Each wing has two control surfaces in line on one 4 mm steel rod. Design the fixed plate that holds the rod; three per wing, 180 a year.

Datum: the rod's axis; y aft, z up. A 4 mm thick plywood web stands across the wing with its rear face at y = −18, and may be slotted. The fixed skins end at y = −12, with corner radii of 3.2 mm; their inner faces are at least 14.5 mm above and below the axis.

The surfaces beside the plate have a 15 mm nose radius and reach 110 mm aft of the axis. Their trailing edge is 2.6 mm thick and lies 5.8 mm below the axis at neutral. Between the bushes of two surfaces 5.5 mm is free.

The middle plate sees the most: 390 N fore and aft when both servos push at their peak at the end of their travel. The rod must come out for repair. The gap between the surfaces should not stand open to the air.

At 390 N the rod presses on a 4 mm plate with 390 / (4 × 4) = 24 MPa, so 4 mm 6061 is ample, and it leaves 0.75 mm to the bushes on each side. The laser cuts the outline, and the rod's hole is reamed to 4.05 mm so that the rod can be drawn.

An 8 mm high tab goes through the web and a 27 mm high shoulder lies against it. Tab flanks and shoulder give about 170 mm² of adhesive, which 390 N loads with 2.3 MPa. The adhesive bears several times that, but the plywood may bear little more across its plies: a plate glued into a piece of web must hold a pull of 585 N aft, one and a half times the load, before the first wing is closed. The shoulder also stops the plate from tipping.

The shoulder's tongue runs between the skins to y = −8.3, just past their corner radii. From there the plate takes the surfaces' own outline, 30 mm high at the axis and tapering to the trailing edge 5.8 mm lower. That tail carries no load; it fills the gap between the surfaces. All three positions use the same plate.

The model, in CadQuery:

```python
"""Aileron hinge rib. The rod's axis is z here; x points aft (the brief's y) and y up (the brief's z)."""

import cadquery as cq

web_t = 4
surface_edge = 1.3
hinge_d = 4
hinge_rib_t = 4
aileron_chord = 110
aileron_nose = 15
aileron_z = 5.8

lip_share = 0.8  # a fixed skin ends this share of a surface's nose radius ahead of the hinge
gap_r = 3.2
nose = aileron_nose
chord = aileron_chord
drop = aileron_z

web, tongue = -nose - 3, nose - 1.5
side = [(web - web_t, 4), (web + 0.05, 4), (web + 0.05, tongue), (gap_r + 0.5 - lip_share * nose, tongue)]
tail = [(0, nose), (chord, surface_edge - drop), (chord, -surface_edge - drop), (0, -nose)]

result = (
    cq.Workplane("XY")
    .workplane(offset=-hinge_rib_t / 2)
    .polyline(side + tail + [(y, -z) for y, z in side[::-1]])
    .close()
    .extrude(hinge_rib_t)
    .faces(">Z")
    .workplane(origin=(0, 0, 0))
    .hole(hinge_d + 0.05)
)
```
